Each end of a laser cutter's gantry housing is shut by a removable cover, and this part is the rim that the cover closes on: 600 a year. Take x from the middle, y outboard from the machine's centreline, z up from the deck. The rim fits between steel side walls 497 mm apart, from y 755 to 955. Their edge runs level at z 223, bends with a 380 mm radius at y 865 and slopes to z 182 at y 955. The cover, 464 mm wide and about 20 N, hangs from two sheet hooks 40 mm wide at x ±170, y 762. Its lock sits at z 50 in a case 20 mm wide and 40 high; the cam reaches 28 mm from a plug at z 40, points down when locked and turns sideways to open. The locked cover must not lift off its hooks. A sensor pad, 30 x 20 mm, is welded behind the rim at x 212, z 140. Hands need to reach mirrors and tube inside.

A single 1.52 mm DC01 sheet, laser-cut and folded to the walls' line, makes the whole rim without joints. Two large openings give access, one in the end face and one in the top, both 440 mm wide. That leaves 28 mm at each side for the cover to lie on and for the sensor pad's weld. A strip stays across the upper corner to tie the sides together.

Two slots, 41 x 4.8 mm, take the hooks. At the bottom a tongue rises in the middle with an eye for the lock, 84 x 42 mm. The case's top stands about 0.3 mm under the eye's upper edge, so a locked cover cannot be lifted. The width lets the cam swing sideways and come out; pointing down, it catches behind the metal below the eye. To remove the cover, one unlocks it, swings its foot out and then lifts.

The part in build123d (millimetres):

```python
"""End frame. The white rim round an end cover, with slots for its hooks and an eye that keeps its lock from being lifted."""

import math
from build123d import *

SKIN = 1.52
CLAMP = 7.94
TAB_T = CLAMP
MAGNET_L = 25
LOCKS = {"door": (88, 68, SKIN + MAGNET_L + TAB_T), "cover": (48, 40, 2 * SKIN)}  # plate, cut-out, and from the face to the cam
HOUSE_HALF, HOUSE_H, HOUSE_END, BOX_Y, END_H, CROWN_Y, CROWN_R = 250, 223, 955, 755, 182, 865, 380
CROWN = [(HOUSE_END, 4), (HOUSE_END, END_H), (CROWN_Y, HOUSE_H, CROWN_R), (BOX_Y, HOUSE_H)]
COVER_LOCK_Z = 50
COVER_TOP = BOX_Y + 8
HOOK_X = 170
HOOK_W = 40


def block(x0, x1, y0, y1, z0, z1, mode=Mode.ADD):
    with Locations(((x0 + x1) / 2, (y0 + y1) / 2, (z0 + z1) / 2)):
        Box(abs(x1 - x0), abs(y1 - y0), abs(z1 - z0), mode=mode)


def rounded(points, closed=True):
    """A wire through (x, y) or (x, y, corner radius)."""
    edges, ends = [], []
    for k, point in enumerate(points):
        here = Vector(point[:2])
        if len(point) == 2:
            ends.append((here, here))
            continue
        back, on = ((Vector(points[j % len(points)][:2]) - here).normalized() for j in (k - 1, k + 1))
        half = math.radians(back.get_angle(on)) / 2
        ends.append((here + back * point[2] / math.tan(half), here + on * point[2] / math.tan(half)))
        crown = here + (back + on).normalized() * point[2] * (1 / math.sin(half) - 1)
        edges.append(Edge.make_three_point_arc(ends[-1][0], crown, ends[-1][1]))
    for (_, a), (b, _) in zip(ends, ends[1:] + ends[:closed]):
        if (b - a).length > 1e-6:
            edges.append(Edge.make_line(a, b))
    return Wire.combine(edges)[0]


def beside(points, by, thickness, radius):
    """The line that runs at a depth "by" in a folded sheet, with its radius at each bend."""
    lefts = [Vector(a[1] - b[1], b[0] - a[0]).normalized() for a, b in zip(points, points[1:])]
    line = []
    for point, before, after in zip(points, [lefts[0], *lefts], [*lefts, lefts[-1]]):
        at = Vector(point[:2]) + (before + after) * by / (1 + before.dot(after))
        turn, inside = before.cross(after).Z, point[2] if len(point) > 2 else radius
        line.append((at.X, at.Y, inside + (thickness - by if turn > 0 else by)) if abs(turn) > 1e-9 else (at.X, at.Y))
    return line


class Outline(BaseSketchObject):
    """A polygon whose corners may carry a radius."""

    def __init__(self, *points, mode=Mode.ADD):
        face = Face(rounded(points))
        super().__init__(face if face.normal_at().Z > 0 else -face, mode=mode)


class Fold(Outline):
    """The section of a folded sheet: the points follow one face, and the metal lies to their left."""

    def __init__(self, points, thickness, radius=None, inset=0, mode=Mode.ADD):
        one, other = (beside(points, by, thickness, radius or thickness) for by in (inset, thickness - inset))
        super().__init__(*one, *other[::-1], mode=mode)


half, slope = HOUSE_HALF - 30, Vector(CROWN_Y - HOUSE_END, HOUSE_H - END_H).normalized()
brow, square = Vector(HOUSE_END, END_H) + slope * 12, Vector(slope.Y, -slope.X)
with BuildPart() as frame:
    with BuildSketch(Plane.YZ):
        Fold(CROWN, SKIN)
    extrude(amount=HOUSE_HALF - SKIN, both=True)
    with BuildSketch(Plane.XZ.offset(-HOUSE_END)):
        Outline((-half, 30), (-58, 30), (-58, COVER_LOCK_Z + 38, 5), (58, COVER_LOCK_Z + 38, 5), (58, 30), (half, 30), (half, END_H - 15), (-half, END_H - 15))
        with Locations((0, COVER_LOCK_Z - 0.9)):
            RectangleRounded(84, LOCKS["cover"][1] + 2, 2)
    extrude(amount=SKIN, mode=Mode.SUBTRACT)
    with BuildSketch(Plane.YZ):
        Outline((BOX_Y + 25, END_H), *[tuple(brow + square * reach)[:2] for reach in (-5, 45)], (BOX_Y + 25, HOUSE_H + 5))
    extrude(amount=half, both=True, mode=Mode.SUBTRACT)
    for x in (-HOOK_X, HOOK_X):
        block(x - HOOK_W / 2 - 0.5, x + HOOK_W / 2 + 0.5, COVER_TOP - 4, COVER_TOP + 0.8, HOUSE_H - SKIN, HOUSE_H, Mode.SUBTRACT)

result = frame.part
```
